A piston slides in an anodised aluminium cylinder of 50 mm bore, and something has to guide it. It belongs to a pump in a prosthetic leg and is pressed sideways as the wearer pushes off.

The piston is one piece of aluminium, 49.3 mm in diameter. A band 10 mm high is free for the guide, and there the piston may be cut down to 44 mm. Above the band sits its seal.

The side force is 3300 N, always fore or aft. The piston moves 10 mm and turns up to 10 degrees each way, once a second. The room is greased for life and closed, so nothing can be added later. Friction must stay near 0.06, or the slide may jam. Plan for 200 pumps a year.

Low friction with a one-time greasing points to PTFE, filled with bronze so that it bears the pressure. A ring 8 mm high sees 3300 / (50 × 8) = 8.3 MPa.

It is turned from tube, with bore and outside in one chucking so that the wall is even. The outside is 49.85 mm, 0.15 mm of play in the cylinder. This stands proud of the 49.3 mm piston, so metal never touches metal. The bore is 47 mm, leaving a wall of 1.4 mm that lies in a groove of the piston.

The piston is one piece, so the ring must open to get into its groove. It is split by a 2 mm gap, which also leaves room for the PTFE to grow when warm. The gap is fitted toward the side, where the force is less. Edges are broken by 0.2 mm.

The part in CadQuery (millimetres):

```python
"""Upper bush."""

import cadquery as cq

RUN_PLAY = 0.15
CYLINDER_D = 50
UPPER_BUSH_BORE, UPPER_BUSH_Z, UPPER_BUSH_H, UPPER_BUSH_GAP = 47, 53.3, 8, 2  # a split guide ring


def ring(r, z0, z1, edge=0.4):
    """A plain round face with both edges broken; edge < 0 for a bore."""
    return [(r - edge, z0), (r, z0 + abs(edge)), (r, z1 - abs(edge)), (r - edge, z1)]


UPPER_BUSH_TOP = UPPER_BUSH_Z + UPPER_BUSH_H
UPPER_BUSH_OUT = ring((CYLINDER_D - RUN_PLAY) / 2, UPPER_BUSH_Z, UPPER_BUSH_TOP, 0.2)
UPPER_BUSH_IN = ring(UPPER_BUSH_BORE / 2, UPPER_BUSH_Z, UPPER_BUSH_TOP, -0.2)

bush = (
    cq.Workplane("XZ")
    .polyline(UPPER_BUSH_OUT + UPPER_BUSH_IN[::-1])
    .close()
    .revolve(360, (0, 0, 0), (0, 1, 0))
)

# the gap lies to the side, where the load is least
gap = cq.Workplane("XY", origin=(0, CYLINDER_D / 2, UPPER_BUSH_Z)).box(
    UPPER_BUSH_GAP, CYLINDER_D / 2, 2 * UPPER_BUSH_H
)

result = bush.cut(gap)
```
